Under the gripper of a strapping tool, the strap is pressed onto this renewable bar. In mm: z up from the load, y outward from the tool's mid-plane, x from the bar's middle.

- Bed: a trough in an aluminium ledge whose top falls from z 10 at y 18.5 to z 9.2 at its end; 16 wide, floor at z 7, all corners rounded to 4. It starts at y 20.3 and is open at the ledge's end, y 49.
- Fixing: M3 x 10 countersunk screw from below at y 45, its tip at z 10.2.
- Gripper above: toothed arc from y 19.8 to 44.3. With no strap in, it must come to rest at z 10.6 without its teeth touching others.
- Strap lane: at least 20 wide from y 20.3.
- Load: 5.3 kN down, 1.6 kN along x.
- Strap at most 12 above the load.
- 4,000 a year.

The bar needs hard teeth for the strap and a soft thread for its screw. Case-hardening steel 16MnCr5 gives both, with the 0.5 mm case kept to the toothed end.

The underside is rounded to 4 mm like the bed, so the bar beds down and the trough's walls take the sideways pull, not the M3 screw. It is 28.2 mm long and ends 0.5 mm inside the ledge.

On top, twelve V grooves at 1 mm pitch, 0.45 mm deep, run across the strap's pull. Their tips lie at z 10.45. Beyond the lane a plain rim stands at z 10.6, where the empty gripper comes to rest with the teeth 0.15 mm apart. A cross groove divides teeth from rim; up to its outer edge the lane is 21.3 mm wide.

Both sides are milled from flat bar, one set-up each.

The model, in OpenSCAD:

```openscad
// Base plug.

$fn = 96;

LEDGE_END = 49;
PLUG_AT = [-44.5, 45];  // x and y of its screw in the whole tool; here the screw and the bar's middle lie at x 0
PLUG_SEAT = 7;
PLUG_TOP = 10.6;
PLUG_W = 16;
PLUG_R = 4;
PLUG_Y = [20.3, LEDGE_END - 0.5];
PLUG_RELIEF = [40.8, 1.6];
PLUG_RIM = 0.15;  // the rim keeps the teeth of the empty gripper apart
PLUG_TEETH = 12;
PLUG_PITCH = 1;
PLUG_TOOTH = 0.45;
M3 = 3;

PLUG_TIPS = PLUG_TOP - PLUG_RIM;
PLUG_GROOVES = [for (k = [0 : PLUG_TEETH - 1]) (k - (PLUG_TEETH - 1) / 2) * PLUG_PITCH];

// Extrudes a side view from y towards -y.
module across(y, length) {
    translate([0, y, 0])
        rotate([90, 0, 0])
            linear_extrude(length)
                children();
}

// A ball with true poles, so that the faces between the roundings lie at full size.
module ball(r) {
    rotate_extrude()
        intersection() {
            circle(r);
            translate([0, -2 * r]) square([2 * r, 4 * r]);
        }
}

// The trough of the base plug, about the plug's middle; it is rounded all over, so that it doesn't notch the ledge's root.
module plug_bed() {
    translate([0, PLUG_Y[0], PLUG_SEAT])
        hull()
            for (x = [PLUG_R - PLUG_W / 2, PLUG_W / 2 - PLUG_R],
                 y = [PLUG_R, LEDGE_END - PLUG_R],
                 z = [PLUG_R, 2 * PLUG_R])
                translate([x, y, z]) ball(PLUG_R);
}

// teeth, a little under the rim
module teeth() {
    across(PLUG_RELIEF[0], PLUG_RELIEF[0] - PLUG_Y[0]) {
        translate([0, PLUG_TIPS + 0.5]) square([2 * PLUG_W, 1], center = true);
        for (x = PLUG_GROOVES)
            translate([x, PLUG_TIPS]) circle(PLUG_TOOTH, $fn = 4);
    }
}

module relief() {
    translate([0, PLUG_RELIEF[0], PLUG_TOP])
        cube([2 * PLUG_W, PLUG_RELIEF[1], 2 * (PLUG_RIM + PLUG_TOOTH)], center = true);
}

module screw() {
    translate([0, PLUG_AT[1], 0]) cylinder(d = M3, h = 2 * PLUG_TOP);
}

difference() {
    intersection() {
        plug_bed();
        cube([2 * PLUG_W, 2 * PLUG_Y[1], 2 * PLUG_TOP], center = true);
    }
    teeth();
    relief();
    screw();
}
```
